- Locks a sliding battery pack in a robot car; a thumb at the tail frees it. 500 a year.
- Datum: centre of a 4 x 28 mm steel cross pin it swings on, free over its middle 17; y rearward, z up, mm.
- Locked pack: rear face y 99, underside z 0.65. It leaves rearward.
- Channel floor: underside z −2.05, open above the catch round the pin up to y 8 (17 wide), at y 97–109 (17 wide) and y 166–191 (11 wide).
- Chassis plate below that floor: slot 17 wide from y −6 to y 115, 11 wide from y 119. Free to z −25.
- Spring: 5 outside, 3.9 inside, 17 long when fitted, foot at y 188.5, z −27.
- Tail skirt: outer face y 202, notch 24 wide, notch floor z −12. Nothing may stand out.
- A freed pack should be braked near y 177.
- Crash: the pack pulls rearward with 725 N.

The crash load decides the shape. The pack pulls the hook away from the pin, so the part works as a tie, but it has to hang below that line to clear the channel. A flat strip would bend straight and let go. I mould an I-beam in acetal, 17 mm deep near the hook and 15.6 mm at mid-span, with a 16 mm upper flange, a 10 mm lower one and a 2.6 mm web. With 89 mm² and 2,800 mm⁴, 725 N acting 11.3 mm off its centre gives about 27 MPa at mid-span.

The hook stands 2.6 mm above the pack's underside, with a 2.4 mm root radius. That corner is the weak spot and needs a test. A swing of 1.88° lowers the hook by 3.3 mm, enough to clear the pack. There the tab stops on the notch's floor.

Behind the hook the beam narrows to 10 mm for the slot. A low tongue, 1.2 mm above the pack's underside, brakes the pack at the mouth. A peg centres the spring, and the 23 mm tab ends 0.5 mm inside the skirt.

The model, in build123d:

```python
"""Battery catch. A sprung lever under the pack's channel. Its hook holds the pack home, and its tongue brakes the pack at the mouth; the thumb tab sinks both.
Drawn where it stands in the car: y points forward, z up from the ground, and the pin's centre is at y 45, z 73.05."""

from build123d import *

HALF_L = 157
TOP_Z = 71
NOTCH_Y = -151
POST_Y = -143.5
POST_L = 25
CATCH_W = 10
CATCH_T = 2
CATCH_TOP = 70.6
CATCH_TAB = (23, 0.5 - HALF_L)  # its width and its end, 0.5 inside the skirt's outer face
BEAM_W, BEAM_FROM, BEAM_DEPTH, BEAM_FLANGE, BEAM_WEB, BEAM_BOW = 16, -68, 17, 2.5, 2.6, 1.4
TONGUE, TONGUE_CREST, TONGUE_H, HOOK_H = (-121.5, -146), -132, 1.2, 2.6
PIVOT_Y = 45
PIVOT_D = 4
PIVOT_EYE = 9.5
PIVOT_Z = TOP_Z + PIVOT_D / 2 + 0.05
SPRING_L = 17
PACK_L = 80
PACK_Y = -14
SOLE_Z = 73.7
PACK_REAR = PACK_Y - PACK_L / 2
DOWN = (Align.CENTER, Align.CENTER, Align.MAX)


def outline(corners):
    """A face through corners (u, v) or (u, v, radius)."""
    with BuildSketch(mode=Mode.PRIVATE) as face:
        Polygon(*[c[:2] for c in corners], align=None)
        for u, v, radius in (c for c in corners if len(c) == 3):
            fillet(face.vertices().sort_by_distance((u, v, 0))[0], radius)
    return face.sketch


def level(z):
    return Plane.XY.offset(z)


hook, crest, tongue, tab_end = PACK_REAR - 0.4, SOLE_Z + HOOK_H, SOLE_Z + TONGUE_H, CATCH_TAB[1]
under, keel, seat, nose = CATCH_TOP - CATCH_T, CATCH_TOP - BEAM_DEPTH, TOP_Z - POST_L + SPRING_L, PIVOT_Y + 2
span = [(PIVOT_Y - 12, CATCH_TOP), (PIVOT_Y - 30, CATCH_TOP - BEAM_BOW), (hook + 26, CATCH_TOP - BEAM_BOW), (hook + 8, CATCH_TOP)]
back = [(PIVOT_Y, PIVOT_Z + 1), (PIVOT_Y - PIVOT_EYE / 2 + 0.5, PIVOT_Z + 1), (PIVOT_Y - PIVOT_EYE / 2 - 1.2, CATCH_TOP, 3), *span,
        (hook + 7, TOP_Z), (hook, TOP_Z, 2.4), (hook, crest), (hook - 2, crest), (hook - 10, CATCH_TOP),
        (TONGUE[0], CATCH_TOP), (TONGUE[0], SOLE_Z - 0.3), (TONGUE_CREST, tongue), (TONGUE[1], SOLE_Z - 1.2), (TONGUE[1], CATCH_TOP), (NOTCH_Y - 2, CATCH_TOP)]
belly = [(NOTCH_Y - 2, under), (TONGUE[1] + 2, under), (TONGUE[1] + 2, SOLE_Z - 2.9), (TONGUE_CREST, tongue - CATCH_T), (TONGUE[0] - 2, SOLE_Z - 2), (TONGUE[0] - 2, under), (hook - 20, under),
         *((y, z - BEAM_FLANGE) for y, z in [(hook - 10, CATCH_TOP), *reversed(span), (nose, CATCH_TOP)]), (nose, PIVOT_Z)]
sole = [(POST_Y - 5, seat), (POST_Y + 8, seat), (hook - 12, keel), (PIVOT_Y - 16, keel), (nose, keel + 8)]
web = [(PIVOT_Y + PIVOT_EYE / 2 - 0.5, PIVOT_Z - 0.5), (nose - 1, under + 1), (PIVOT_Y - 30, under), (hook - 1.4, under), (hook - 1.4, crest - 1.5), (hook - 2.5, crest - 1.5), (hook - 9.5, under + 1), (TONGUE[0] - 1, under + 1), (TONGUE[0] - 1, SOLE_Z - 1.2),
       (TONGUE_CREST, tongue - 1), (TONGUE[1] + 1, SOLE_Z - 2), (TONGUE[1] + 1, under + 1), (NOTCH_Y - 2.5, under + 1), (NOTCH_Y - 2.5, under - 0.5),
       (POST_Y - 4, seat + 1), *((y, z + 1) for y, z in sole[1:-1]), (nose - 1, keel + 8.5)]
with BuildPart() as catch:
    with BuildSketch(Plane.YZ):  # upper flange, with the eye, the pad that rests against the channel's floor, the cored hook and the tongue
        add(outline(back + belly))
        add(outline([(hook - 2.8, CATCH_TOP, 0.6), (hook - 2.8, crest - 2.8, 0.6), (hook - 6.6, CATCH_TOP, 0.6)]), mode=Mode.SUBTRACT)
        with Locations((PIVOT_Y, PIVOT_Z)):
            Circle(PIVOT_EYE / 2)
    extrude(amount=BEAM_W / 2, both=True, taper=1)
    with BuildSketch(level(keel)):
        add(outline([(CATCH_W / 2, -HALF_L), (BEAM_W, -HALF_L), (BEAM_W, BEAM_FROM + 4), (CATCH_W / 2, BEAM_FROM - 3)]))
        mirror(about=Plane.YZ)
    extrude(amount=2 * BEAM_DEPTH, mode=Mode.SUBTRACT)
    with BuildSketch(Plane.YZ):  # lower flange, whose tail is the spring's seat
        add(outline([*sole, *((y, z + CATCH_T) for y, z in reversed(sole))]))
    extrude(amount=CATCH_W / 2, both=True, taper=1)
    with BuildSketch(Plane.YZ):  # web
        add(outline(web))
    extrude(amount=BEAM_WEB / 2, both=True)
    with BuildSketch(Plane.YZ):  # thumb tab
        add(outline([(NOTCH_Y - 0.7, under), (NOTCH_Y - 0.7, CATCH_TOP), (tab_end, CATCH_TOP, 1.5), (tab_end, under)]))
    extrude(amount=CATCH_TAB[0] / 2, both=True, taper=0.7)
    with BuildSketch(Plane.YZ), Locations((tab_end + 2, under - 0.25)):  # it stops on the floor of the skirt's notch
        Rectangle(3.5, 1.5)
    extrude(amount=CATCH_TAB[0] / 2 - 1.5, both=True, taper=0.7)
    with Locations((0, POST_Y, seat + 0.5)):  # it centres the spring
        Cone(1.5, 1.9, 3, align=DOWN)
    with BuildSketch(Plane.YZ), Locations((PIVOT_Y, PIVOT_Z)):  # it grips the pin
        Circle(PIVOT_D / 2 - 0.03)
    extrude(amount=BEAM_W, both=True, mode=Mode.SUBTRACT)

result = catch.part
```
